The face of a toy robot is made of separate studded plates side by side, and at the forehead a smooth cover has to tie two of them together. It sits on a row of three studs at 0, 8 and 16 mm: the first belongs to one plate, the other two to the next. The studs are 4.85 mm across and 1.8 mm high. Its place on the grid is 24 mm along the row and 8 mm across. Each piece stops 0.1 mm short of the edges of its place, so that 0.2 mm stays between neighbours. Its top must lie flush with neighbours 3.2 mm high. It carries no load beyond a child pressing it on and prising it off. Each robot has one, so 50,000 a year.

As a single row, it has no room for tubes between the studs, so the grip has to come from the side walls and something slim between neighbours. Two solid pegs of 3.17 mm, midway between the stud centres, do that. With the walls they leave each stud a seat of 4.83 mm, a squeeze of 0.02 mm. All three studs are gripped, so the single one on the first plate is held as well as the others.

The outside is 23.8 × 7.8 × 3.2 mm, which leaves the 0.2 mm gap. The hollow is 1.9 mm deep, so the 1.8 mm studs don't bottom, and the roof above it is 1.3 mm thick. The side walls are about 1.5 mm.

ABS is stiff enough to keep so small a squeeze. The cavity forms the smooth top and the core the hollow, and the gate is on the lower rim, away from the face.

The part in CadQuery (millimetres):

```python
"""Tile 1x3, its open underside on z = 0 and its smooth face up. The origin is at the middle stud, so the brief's studs at 0, 8 and 16 lie at x = -8, 0 and 8."""

import cadquery as cq

PITCH = 8
GAP = 0.2  # between neighbours
DRAFT = 0.6
PLATE_H = 3.2
SEAT_D, SEAT_H = 4.83, 1.9  # the room that grips a stud

long = 3
wide = 1

# The hollow under a brick, less the pegs that grip the studs against its walls.
hollow = (
    cq.Workplane("XY")
    .rect((long - 1) * PITCH + SEAT_D, (wide - 1) * PITCH + SEAT_D)
    .rarray(PITCH, PITCH, long - 1, wide)
    .circle((PITCH - SEAT_D) / 2)
    .extrude(SEAT_H)
)

part = (
    cq.Workplane("XY")
    .rect(long * PITCH - GAP, wide * PITCH - GAP)
    .extrude(PLATE_H, taper=DRAFT)
    .cut(hollow)
)

result = part
```
